- Carries a blade 14 mm rearward under a glass fibre; opening the lid pushes it forward again, up to 15.3.
- Datum: foot of its right face under the blade's axis, fired; x right, y rear, z up.
- Below: ball-guide block, top at z 0, M2 threads on 12 x 8 centred at (-9.1, 5).
- Right: 2 mm blade bracket on x 0, tipping about a Ø2 dowel at y -13.2, z 2.4; a screw must lift its tail, underside z 4.5, at y 21.
- Front: Ø4 drive spring at x -8.3, z 5.5, from y -32, 30 long fired.
- Latch: spring-loaded Ø3.95 pin at (-13.6, -11), 9.0 long with its spring, top at z 10.5.
- Buffer: Ø9, fixed at (-17, -0.1), its post down to z 5.8; stops the carriage when fired, and brakes it and the opening lid from 14.6 mm.
- Rear: lever pushes at x -3 to -1, y 24, up to z 8.8; 120 N if jammed.
- Room: walls at x -18.5 and y -32, corner R5.2; deck at z 10.5.
- 3,000 a year.

Many features must sit true to each other on a light moving piece, so I mill it from 6061, drill it from front and side in a jig, and anodise it.

The block is 17.9 wide, 40 long and 9.5 high, 1 mm under the deck. Its left front corner has a 4 mm radius; a square one would hit the cavity's corner at full travel.

The buffer runs in a notch cut down to z 5.3, 0.5 under its post. The notch's front end stops the carriage when fired; its rear end meets the buffer at 14.6 mm, and the lid squeezes it 0.7 more, to 15.3. The drive spring sits in a 4.4 bore 14 deep, which gives it length without a longer tool. The latch has a 4.0 pocket, 8 deep.

M2 screws hold the guide block, their heads sunk to leave 3 mm under them. The right face has two M2 threads for the bracket, and a low ledge at the rear takes the M3 height screw. A window between the guide screws removes about 2 g. The lever pushes on the solid strip beside it.

The model, in CadQuery:

```python
"""Carriage."""

import cadquery as cq

FOOT_H, BASE_T = 1.5, 2.5
FLOOR = FOOT_H + BASE_T
ROOF = 22.5
TIGHT = 0.02  # holes for pressed dowels are reamed so much under size
PITCH = {2: 0.4}  # ISO 261
BLADE_X = 5
BLADE_T = 3
BRACKET_T, GUIDE_H = 2, 8
CAR = cq.Vector(BLADE_X - BLADE_T / 2 - BRACKET_T, 9, FLOOR + GUIDE_H)
CAR_W, CAR_FRONT, CAR_REAR, CAR_H = 17.9, -16, 24, 9.5
STROKE = 14
BLOCK_X, BLOCK_Y = -9.1, 5
BLOCK_HOLES = [(BLOCK_X + x, BLOCK_Y + y) for x in (-6, 6) for y in (-4, 4)]
BLOCK_GRIP, BRACKET_TAP, WINDOW, WINDOW_R = 3, 3.8, (-11, 1, -6.5, 21.5), 2.2
BRACKET_SCREWS = [(-13.2, 6.6), (13.2, 6)]  # y, z; both are reached from the right with the carriage fired
PIVOT, PIVOT_D, PIVOT_L = (BRACKET_SCREWS[0][0], 2.4), 2, 6
LEDGE_W = 4.5
LEDGE_L = 5.7
LEDGE_H = 3.5
HEIGHT_SCREW = (1.6, 21)
LATCH_X = -13.6
LATCH_Y = -11
LATCH_D = 4
LATCH_FLOOR = 1.5
DRIVE_X, DRIVE_Z, DRIVE_BORE, DRIVE_DEPTH = -8.3, 5.5, 4.4, 14
STOP = (-15.5, 8.9)
BUFFER_D = 9
BUFFER_POST_L = 4.7
BUFFER_RUN = STROKE + 0.6  # from here the buffer brakes carriage and lid, before the lid reaches its own stop


def block(x0, y0, x1, y1, z0, z1):
    return cq.Workplane("XY").box(x1 - x0, y1 - y0, z1 - z0, centered=False).translate((x0, y0, z0))


def carriage_plan():
    """Corners of the carriage: x, y, corner radius."""
    return [(-CAR_W, CAR_FRONT, 4), (0, CAR_FRONT, 0.5), (0, CAR_REAR - LEDGE_L, 2.1), (LEDGE_W, CAR_REAR - LEDGE_L, 1),
            (LEDGE_W, CAR_REAR, 1), (-CAR_W, CAR_REAR, 1)]


def stop_notch():
    x, y, r = STOP[0] - CAR.x, STOP[1] - CAR.y, BUFFER_D / 2
    notch = block(-CAR_W - 5, y - r, x + r + 0.4, y + r + BUFFER_RUN, NOTCH_Z, CAR_H)
    return notch.edges("|Z").fillet(r)


NOTCH_Z = ROOF - BUFFER_POST_L - 0.5 - CAR.z  # passes under the buffer's post

carriage = cq.Workplane("XY").polyline([c[:2] for c in carriage_plan()]).close().extrude(CAR_H)
for x, y, r in carriage_plan():
    carriage = carriage.edges(cq.selectors.NearestToPointSelector((x, y, CAR_H / 2))).fillet(r)

carriage = (
    carriage
    .cut(block(0, CAR_FRONT, LEDGE_W, CAR_REAR, LEDGE_H, CAR_H))
    .cut(stop_notch())
    .cut(block(*WINDOW, 0, CAR_H).edges("|Z").fillet(WINDOW_R))
)

top = cq.Workplane("XY", origin=(0, 0, CAR_H))
front = cq.Workplane("XZ", origin=(0, CAR_FRONT, 0))
side = cq.Workplane("YZ")

carriage = (
    carriage
    .copyWorkplane(top).pushPoints(BLOCK_HOLES).cboreHole(2.2, 4, CAR_H - BLOCK_GRIP)
    .copyWorkplane(top).pushPoints([(LATCH_X, LATCH_Y)]).circle(LATCH_D / 2).cutBlind(LATCH_FLOOR - CAR_H)
    .copyWorkplane(cq.Workplane("XY")).pushPoints([HEIGHT_SCREW]).circle(3 / 2).cutBlind(LEDGE_H)
    .copyWorkplane(front).pushPoints([(DRIVE_X, DRIVE_Z)]).circle(DRIVE_BORE / 2).cutBlind(-DRIVE_DEPTH)
    # Blind threads, with the tap drill's hole three pitches deeper.
    .copyWorkplane(side).pushPoints(BRACKET_SCREWS).circle(2 / 2).cutBlind(-BRACKET_TAP)
    .copyWorkplane(side).pushPoints(BRACKET_SCREWS).circle((2 - PITCH[2]) / 2).cutBlind(-BRACKET_TAP - 3 * PITCH[2])
    .copyWorkplane(side).pushPoints([PIVOT]).circle((PIVOT_D - TIGHT) / 2).cutBlind(BRACKET_T - PIVOT_L - 0.5)
)

result = carriage
```
